Your piece is the palm side of a toy robot's right fist, the side with the curled fingers, turned towards the body. It closes against a shell for the back of the hand. Round the screw's pilot hole that shell has a spigot, 4.8 mm across at its foot, which stands 1 mm over the seam and locates the two halves.

All heights are from the wrist, where the forearm ends. The forearm traps the hand by a 10.3 mm hole in a 1.5 mm wall. Above that is free space up to 3.9 mm, and then a rib with a 10.4 mm hole that holds a friction ring of 8 × 1.5 mm.

The hand may turn 90° each way and no further. For this the forearm has two ribs on its outer side, 8 to 11.5 mm fore and aft of the wrist's axis. Their ends lie 4.6 mm from the plane through that axis.

A single 2.2 mm screw, 6 mm long with a 4.2 mm head, goes in from the palm 12.5 mm below the wrist. Its head must be sunk. Children twist the hand hard. 100,000 a year.

Turning and stopping both happen inside the forearm, so this shell carries half of the wrist's neck and also the stop. The neck is 10 mm thick, with a 14 mm flange behind the forearm's wall and an 8 mm journal for the ring.

The stop is a lug 9.2 mm wide that reaches 11.5 mm from the axis. Its half width of 4.6 mm equals the ribs' distance, so its flank meets them after a quarter turn either way. It is 1.25 mm thick and stays between the forearm's wall and the rib above.

The curled fingers rise to about 20 mm over the seam and the hollow of the palm drops to 7.5 mm. The screw goes into that hollow, in a 4.9 mm well that sinks its head.

The shell is ABS with a 1.5 mm wall, injection moulded, and the cavity carries the pin for the well. How hard a twist the lug stands is to be tested.

The model, in CadQuery:

```python
"""Fist right palm."""

import math
import cadquery as cq

THIN = 1.5
DRAFT, PIN_DRAFT = 1.0, 0.6
SCREW_D, SCREW_BOSS, SCREW_WELL, SCREW_SEAT = 2.2, 4.8, 4.9, 2.3
SPIGOT = 1.0
PIVOT_D = 8
WRIST_LUG = (4.6, 11.5)  # half width, reach
FIST_SCREW = (0, -12.5)
FIST_ROWS = [(-29.5, 5, 4), (-28.3, 10.5, 12), (-25, 14, 19.5), (-21.5, 15.3, 20.5), (-18, 15.5, 13), (-13.5, 15.8, 7.5), (-7, 15, 7.5), (-0.3, 13.5, 10)]  # z, half width, fingers
FULL = 2.5  # 2 gives ellipses, 4 nearly square sections
THUMB, THUMB_R, THUMB_ROOT = ((-7, -7), (-21, -12.5)), 5.7, 7.3


def sin(a):
    return math.sin(math.radians(a))


def cos(a):
    return math.cos(math.radians(a))


def tan(a):
    return math.tan(math.radians(a))


def totals(steps):
    """The running total of the steps, from 0."""
    run = [0]
    for step in steps:
        run.append(run[-1] + step)
    return run


def bisect(levels, s):
    """How many of the rising levels lie at or below s."""
    return sum(1 for level in levels if level <= s)


def outline(plane, corners):
    """A closed wire through corners (u, v, radius); the first corner is sharp."""
    at = [cq.Vector(c[0], c[1], 0) for c in corners]
    count = len(at)
    ways = [(at[(k + 1) % count] - at[k]).normalized() for k in range(count)]
    wire = cq.Workplane(plane).moveTo(at[0].x, at[0].y)
    for k in range(1, count):
        p = at[k]
        if len(corners[k]) < 3:
            wire = wire.lineTo(p.x, p.y)
            continue
        r, bend = corners[k][2], ways[k - 1].getAngle(ways[k])
        run = r * math.tan(bend / 2)
        a, b = p - ways[k - 1] * run, p + ways[k] * run
        m = p + (ways[k] - ways[k - 1]).normalized() * (r / math.cos(bend / 2) - r)
        wire = wire.lineTo(a.x, a.y).threePointArc((m.x, m.y), (b.x, b.y))
    return wire.close()


def turned(origin, axis, profile):
    """A profile of (radius, level, corner radius) turned about an axis square to x."""
    out = cq.Vector(-1, 0, 0)
    plane = cq.Plane(origin=origin, xDir=out, normal=out.cross(cq.Vector(*axis)))
    return outline(plane, profile).revolve(360, (0, 0), (0, 1))


def post(spot, d, start, end):
    """A round post or hole along x, d across at level start, widening by the draft toward level end."""
    length = end - start
    return cq.Workplane(obj=cq.Solid.makeCone(d / 2, d / 2 + length * tan(PIN_DRAFT), length, cq.Vector(start, *spot), cq.Vector(1, 0, 0)))


def flowing(rows, count):
    """Rows at even steps, on curves that pass through the given ones and never overshoot them."""
    steps = [math.hypot(b[0] - a[0], max(abs(v - u) for u, v in zip(a[1:], b[1:]))) for a, b in zip(rows, rows[1:])]
    rates = [[(v - u) / h for u, v in zip(a, b)] for a, b, h in zip(rows, rows[1:], steps)]
    slopes = [rates[0], *([2 * p * q / (p + q) if p * q > 0 else 0 for p, q in zip(a, b)] for a, b in zip(rates, rates[1:])), rates[-1]]
    run, out = totals(steps), []
    for i in range(count):
        s = i * run[-1] / (count - 1)
        k = min(bisect(run, s) - 1, len(steps) - 1)
        t, h = (s - run[k]) / steps[k], steps[k]
        out.append([(1 + 2 * t) * (1 - t) ** 2 * a + t * (1 - t) ** 2 * h * p + t * t * (3 - 2 * t) * b + t * t * (t - 1) * h * q for a, b, p, q in zip(rows[k], rows[k + 1], slopes[k], slopes[k + 1])])
    return out


def inside(rows, wall):
    """The rows that lie one wall inside the given ones."""
    fine = flowing(rows, 300)
    levels = [r[0] for r in fine]

    def size(z, i):
        k = min(max(bisect(levels, z) - 1, 0), len(fine) - 2)
        t = min(max((z - levels[k]) / (levels[k + 1] - levels[k]), 0), 1)
        return fine[k][i] + (fine[k + 1][i] - fine[k][i]) * t

    out = []
    for level in levels[::13]:
        z = levels[0] + wall + (level - levels[0]) * (1 - 2 * wall / (levels[-1] - levels[0]))
        out.append((z, *(s * min(s * size(z + wall * sin(a), i) - wall * cos(a) for a in range(-90, 91, 3)) for i, s in ((1, -1), (2, 1), (3, 1)))))
    return [r for r in out if r[2] - r[1] > 3 and r[3] > 1]


def hull(rows, wall=0.0):
    """One half of a sculpted body, lofted along z through rows (z, from, to, height over the parting plane).
    The half reaches a little past the parting, and has draft all round."""
    rows = flowing(inside(rows, wall) if wall else rows, 26)
    past, middle, reach = 1 + wall / 4, (rows[0][0] + rows[-1][0]) / 2, (rows[-1][0] - rows[0][0]) / 2
    wires = []
    for z, u0, u1, high in rows:
        half, high = (u1 - u0) / 2, high + past
        lean = min(tan(DRAFT) * high, half / 2)

        def spot(u, h):
            return cq.Vector(h - past, (u0 + u1) / 2 + u, z - (z - middle) / reach * (h - past) * tan(DRAFT))

        fine = []
        for k in range(361):
            rise = abs(sin(k / 2)) ** (2 / FULL) if 0 < k < 360 else 0
            across = math.copysign(abs(cos(k / 2)) ** (2 / FULL), cos(k / 2))
            fine.append(spot((half - lean * rise) * across, high * rise))
        run = totals((b - a).Length for a, b in zip(fine, fine[1:]))
        points = [fine[0]]
        for k in range(1, 12):
            s = run[-1] * k / 12
            i = bisect(run, s) - 1
            points.append(fine[i] + (fine[i + 1] - fine[i]) * ((s - run[i]) / (run[i + 1] - run[i])))
        points.append(fine[-1])
        ways = [(spot(-lean, way * high) - spot(0, 0)).normalized() * (run[-1] / 12) for way in (1, -1)]
        curve = cq.Edge.makeSpline(points, tangents=ways, parameters=list(range(13)), scale=False)
        wires.append(cq.Wire.assembleEdges([curve, cq.Edge.makeLine(fine[-1], fine[0])]))
    return cq.Workplane(obj=cq.Solid.makeLoft(wires))


def thumb(wall=0.0):
    ((y, z), tip), r = THUMB, THUMB_R - wall
    end = math.dist(*THUMB) + r
    return turned((0, y, z), (0, tip[0] - y, tip[1] - z), [(0, -wall / 2), (r - 0.6, -wall / 2), (THUMB_ROOT - wall, 5.5, 5 - wall), (r - 0.1, 13.5, 12 + wall), (r, end, r - 0.4), (0, end)])


def make_fist_right_palm():
    """The palm half of the right fist, about the wrist."""
    rows = [(z, -half, half, fingers) for z, half, fingers in FIST_ROWS]
    pivot = turned((0, 0, 0), (0, 0, 1), [(0, -1.5), (5, -1.5), (5, 1.6), (7, 1.8), (7, 3.4), (PIVOT_D / 2, 3.6), (PIVOT_D / 2, 6.6), (0, 7)])
    # stop lug
    lug = (
        cq.Workplane("YZ", origin=(4.5, 0, (2.1 + 3.35) / 2))
        .rect(2 * WRIST_LUG[0], 3.35 - 2.1)
        .extrude(WRIST_LUG[1] - 4.5, taper=PIN_DRAFT)
    )
    body = hull(rows).union(thumb()).union(pivot).union(lug)

    # the room inside, with a tube left standing round the screw well
    room = hull(rows, THIN).union(thumb(THIN)).cut(post(FIST_SCREW, SCREW_WELL + 2.8, -3, 60))
    body = body.cut(room)

    # all that lies on one side of the parting plane
    body = body.intersect(cq.Workplane("XY").box(400, 800, 800, centered=(False, True, True)))

    # wrist bore
    body = body.cut(cq.Workplane("XY", origin=(0, 0, -4)).circle(5 / 2).extrude(12))

    # well and seat for the screw
    body = body.cut(post(FIST_SCREW, SCREW_WELL, SCREW_SEAT, 60))
    seat = (
        cq.Workplane("YZ", origin=(-1, *FIST_SCREW))
        .circle(SCREW_BOSS / 2 + 0.1)
        .extrude(SPIGOT + 1)
        .union(
            cq.Workplane("YZ", origin=(-1, *FIST_SCREW))
            .circle(SCREW_D / 2 + 0.1)
            .extrude(SCREW_SEAT + 0.5 + 1)
        )
    )
    return body.cut(seat)


result = make_fist_right_palm()
```
